- Seals the lid of an outdoor control box against rain and spray.
- Datum: the middle of the box; x across, y rearward.
- It is pressed between a flat lid and the upper edges of 2 mm sheet walls, 442 (x) x 282 (y) mm outside. The gap is 2 mm.
- Two wells inside the box are open to the weather. Each has three walls of 2 mm sheet and ends at a side wall. The outside of its inner wall is at x ±172; it is 58 mm wide along y, centred on y 27.
- Over each well the lid has a window of 39 x 48 mm, centred at x ±196.5, which must stay open.
- The lid is 288 mm long along y.
- It is opened only for repair.
- Quantity: 300 a year.

Thin wall edges press into the seal, so it has to be soft: closed-cell foam, 3 mm thick, squeezed by a third to fill the 2 mm gap.

The strip is 8 mm wide, which leaves 3 mm on each side of a 2 mm wall for errors in folding and placing. That makes the frame 448 x 288 mm outside and 432 x 272 inside. A ring of the same width runs round each window and merges with the frame at the side wall, so the wells are sealed off from the box as well.

It is cut in one piece on a steel-rule die. Glued strips would leave a joint at every corner and at each well, where water could creep in. One side is glued to the lid, so that it lifts off with it.

CAD program (build123d, mm):

```python
"""Lid gasket, drawn upside down about the middle of the box: y runs forward here, so the wells lie at y -27, and z = 0 is the face that is glued to the lid."""

from functools import cache
from build123d import *

RIGHT, LEFT = 1, -1  # +x and -x
SIDES = {RIGHT: "right", LEFT: "left"}
SHEET = 2  # thickness of the box and well walls; also the gasket's corner radius
POSTS_Y = (-262, 275)
BOX_W, BOX_FRONT, BOX_REAR = 442, -430, -148
LID_GASKET_T = 3
LID_GASKET_W = 8
BOX_L = BOX_REAR - BOX_FRONT
BOX_Y = (BOX_FRONT + BOX_REAR) / 2
WELL_X, WELL_W = 172, 58  # the wall round each front post, outside
GASKET_OVER = (LID_GASKET_W - SHEET) / 2  # to each side of a wall
LID_L = BOX_L + 2 * GASKET_OVER
WELL_MOUTH = (BOX_W / 2 - WELL_X - LID_GASKET_W - SHEET, WELL_W - LID_GASKET_W - SHEET)
WELLS_AT = [(side * (BOX_W / 2 + WELL_X) / 2, BOX_Y - POSTS_Y[0]) for side in SIDES]  # on the upturned lid


@cache
def make_lid_gasket():  # drawn free; the tops of the walls and wells squeeze it to 2 mm
    with BuildPart() as gasket:
        with BuildSketch():
            RectangleRounded(BOX_W + 2 * GASKET_OVER, LID_L, SHEET)
            RectangleRounded(BOX_W - LID_GASKET_W - SHEET, BOX_L - LID_GASKET_W - SHEET, SHEET, mode=Mode.SUBTRACT)
            with Locations(*WELLS_AT):
                RectangleRounded(WELL_MOUTH[0] + 2 * LID_GASKET_W, WELL_MOUTH[1] + 2 * LID_GASKET_W, SHEET)
                RectangleRounded(*WELL_MOUTH, SHEET, mode=Mode.SUBTRACT)
        extrude(amount=LID_GASKET_T)
    return gasket.part


result = make_lid_gasket()
```
